We need the lid that closes the air cylinder of a small gripper and forms its face to the robot. Measure from the joint with the housing, rearward positive.

The cylinder is 36 mm in bore and the housing 49.5 mm outside. The piston must stop at -6.8; its back has a recess there, 18.4 mm across and 1.3 mm deep, and its rim reaches -5.5. It strikes with up to 705 N from air at 6.5 bar and springs. A centre tube, 9.54 to 9.555 mm outside, is held and sealed in the lid and ends at +3; its 6 mm passage continues to the robot.

The robot's adapter has M3 threads at radius 22 (30, 150, 270°) and 3 mm dowels at radius 21.4 (210, 330°). Two air passages cross the lid at radius 21, at 255 and 285°, and must take M3 plugs. Two slots for magnetic switches run on from the housing through the lid: 4.2 mm across at radius 22, at 46 and 134°, with 3 mm mouths that open to the side, square to the housing's flats at 30 and 150°. Keep the rear face within 6 mm of the joint.

Spigot, tube seat and seal grooves have to be concentric, so the lid is turned from 7075-T6 in one chucking, then drilled, milled for the switch slots and anodised.

The plate is 4 mm thick. A 35.9 mm spigot enters the cylinder and carries an O-ring. From it a 17 mm boss reaches to -6.8 mm: it fits inside the piston's recess, serves as the stop, and makes room for the tube's O-ring. The seat is 9.5 mm H7, so the tube is a press fit, with an O-ring in a groove ahead of it.

Six M2.5 screws hold the lid. The 705 N put 118 N on each, before the mounting screws help. A blind hole for a dowel lies off the screw pattern, so a lid turned by one screw pitch does not seat.

Each air passage is threaded M3 and has a 5 mm seat, 0.8 mm deep, in the joint face for a small O-ring.

The part in FreeCAD (millimetres):

```python
"""Rear lid. The joint with the housing is at z = 32 (REAR_Z), and +Z points to the robot: take 32 off each z for the place from the joint."""

import FreeCAD as App
import Part
from FreeCAD import Vector
from math import cos, radians, sin, tan

JAW_ANGLES = (90, 210, 330)
FLAT_ANGLES = tuple((a + 180) % 360 for a in JAW_ANGLES)
PORT_SIDE = FLAT_ANGLES[0]
FAR_SIDE = JAW_ANGLES[0]
WIDE_EDGE = 0.5
EDGE = 0.3
SMALL_EDGE = 0.2
BODY_D = 65
BARREL_D = 49.5
REAR_Z = 32
MOUNT_R = 22
MOUNT_D = 3.4  # ISO 273 clearance for the M3 mounting screws
BORE_D = 36
RUN_PLAY = 0.1  # off the spigot's diameter; the anodising takes up 0.05 of it
STATIC_GROOVE_W = 2
SPIGOT_GROOVE_D = 33.5
SEAT_GROOVE_D = 11.9
AIR_SEAT_D = 5
AIR_SEAT_DEPTH = 0.8
PORT_SPREAD = 15
PORT_A = PORT_SIDE + PORT_SPREAD
PORT_B = PORT_SIDE - PORT_SPREAD
AIR_R = 21
REAR_PORT_THREAD = 3  # the rear face is flat round it: the adapter has the seat, 5 x 0.8, for an O-ring 3 x 1
SWITCH_FLATS = FLAT_ANGLES[1:]
SWITCH_ANGLES = tuple(a + side * 16 for a, side in zip(SWITCH_FLATS, (1, -1)))
SWITCH_R = 22
SWITCH_D = 4.2
SWITCH_MOUTH = 3
SWITCH_END_Z = 4
PASSAGE_D = 6.1  # as drilled; 6 mm stay clear after anodising
TUBE_D = 9.5
TUBE_END_Z = 35
LID_T = 4
TOP_Z = REAR_Z + LID_T
SPIGOT_Z = 27.7
LID_SEAL_Z = 29.9
BOSS_D = 17
TUBE_RING_Z = 27.2
TUBE_MOUTH_D = 9.7
LID_HOLE_R = 21.4
LID_SCREW_ANGLES = tuple(range(0, 360, 60))
LID_CLEAR_D = 2.9
LID_CBORE_D = 5  # DIN 74 Km, which also takes knurled heads
LID_CBORE_DEPTH = 2.7
DOWEL_ANGLE = FAR_SIDE - 8  # off every hole pattern: a lid that is turned by one or more screws stands on the dowel
DOWEL_D = 2.5  # ISO 2338 m6, captive between two blind holes
DOWEL_PROUD = 2
DOWEL_ROOM = 0.7
DOWEL_SLIP = 0.05
LOCATE_D = 3  # H7 for the adapter's ISO 2338 dowels
LOCATE_ANGLES = JAW_ANGLES[1:]
PISTON_BACK_Z = 25.2
DOWN = Vector(0, 0, -1)


def polar(r, angle, z=0):
    return Vector(r * cos(radians(angle)), r * sin(radians(angle)), z)


def groove(surface_r, floor_r, z, width):
    """Four corners of a seal groove in a turned outline, from front to rear."""
    return [(surface_r, z - width / 2), (floor_r, z - width / 2), (floor_r, z + width / 2), (surface_r, z + width / 2)]


def turned(outline):
    """An outline (r, z), revolved about Z."""
    points = [Vector(r, 0, z) for r, z in outline]
    section = Part.Face(Part.makePolygon(points + points[:1]))
    return section.revolve(Vector(0, 0, 0), Vector(0, 0, 1), 360)


def drilled(d, depth, mouth=0):
    """A blind hole below z = 0, with a 140 degree point and a chamfered mouth."""
    top = [(d / 2, -mouth), (d / 2 + mouth, 0)] if mouth else [(d / 2, 0)]
    return turned([(0, 0), (0, -depth - d / 2 * tan(radians(20))), (d / 2, -depth), *top])


def switch_slots():
    """The two C-slots through housing and lid; their mouths open square to the flats."""
    slots = []
    for angle, flat in zip(SWITCH_ANGLES, SWITCH_FLATS):
        end = polar(SWITCH_R, angle, SWITCH_END_Z)
        opening = Part.makeBox(BODY_D / 2 - SWITCH_R, SWITCH_MOUTH, TOP_Z, Vector(0, -SWITCH_MOUTH / 2, 0))
        opening = opening.rotated(Vector(0, 0, 0), Vector(0, 0, 1), flat).translated(end)
        slots.append(Part.makeCylinder(SWITCH_D / 2, TOP_Z, end).fuse(opening))
    return slots


rim, spigot, seat, mouth, stop = BARREL_D / 2, (BORE_D - RUN_PLAY) / 2, TUBE_D / 2, TUBE_MOUTH_D / 2, BOSS_D / 2

# The boss is the piston's rear stop, and holds the tube behind its O-ring
lid = turned([
    (mouth + EDGE, PISTON_BACK_Z), (mouth, PISTON_BACK_Z + EDGE), (mouth, TUBE_RING_Z - STATIC_GROOVE_W / 2),
    *groove(seat, SEAT_GROOVE_D / 2, TUBE_RING_Z, STATIC_GROOVE_W)[1:],
    (seat, TUBE_END_Z), (PASSAGE_D / 2, TUBE_END_Z), (PASSAGE_D / 2, TOP_Z - EDGE), (PASSAGE_D / 2 + EDGE, TOP_Z),
    (rim - SMALL_EDGE, TOP_Z), (rim, TOP_Z - SMALL_EDGE), (rim, REAR_Z + WIDE_EDGE), (rim - WIDE_EDGE, REAR_Z), (spigot, REAR_Z),
    *reversed(groove(spigot, SPIGOT_GROOVE_D / 2, LID_SEAL_Z, STATIC_GROOVE_W)),
    (spigot, SPIGOT_Z + EDGE), (spigot - EDGE, SPIGOT_Z), (stop, SPIGOT_Z), (stop, PISTON_BACK_Z)])

holes = []
for angle in LID_SCREW_ANGLES:
    place = polar(LID_HOLE_R, angle, TOP_Z)
    clearance = Part.makeCylinder(LID_CLEAR_D / 2, LID_T, place, DOWN)
    holes.append(clearance.fuse(Part.makeCylinder(LID_CBORE_D / 2, LID_CBORE_DEPTH, place, DOWN)))
for r, angles, d in ((MOUNT_R, FLAT_ANGLES, MOUNT_D), (LID_HOLE_R, LOCATE_ANGLES, LOCATE_D)):
    for angle in angles:
        place = polar(r, angle, TOP_Z)
        hole = Part.makeCylinder(d / 2, LID_T, place, DOWN)
        holes.append(hole.fuse(Part.makeCone(d / 2 + SMALL_EDGE, d / 2, SMALL_EDGE, place, DOWN)))
dowel_hole = drilled(DOWEL_D + DOWEL_SLIP, DOWEL_PROUD + DOWEL_ROOM, EDGE)
holes.append(dowel_hole.rotated(Vector(0, 0, 0), Vector(1, 0, 0), 180).translated(polar(LID_HOLE_R, DOWEL_ANGLE, REAR_Z)))
# Hose-free ports, with seats for the O-rings of the lid joint
for angle in (PORT_A, PORT_B):
    place = polar(AIR_R, angle, REAR_Z)
    port = Part.makeCylinder(REAR_PORT_THREAD / 2, LID_T, place)
    holes.append(port.fuse(Part.makeCylinder(AIR_SEAT_D / 2, AIR_SEAT_DEPTH, place)))

result = lid.cut(holes + switch_slots()).removeSplitter()
Part.show(result)
```
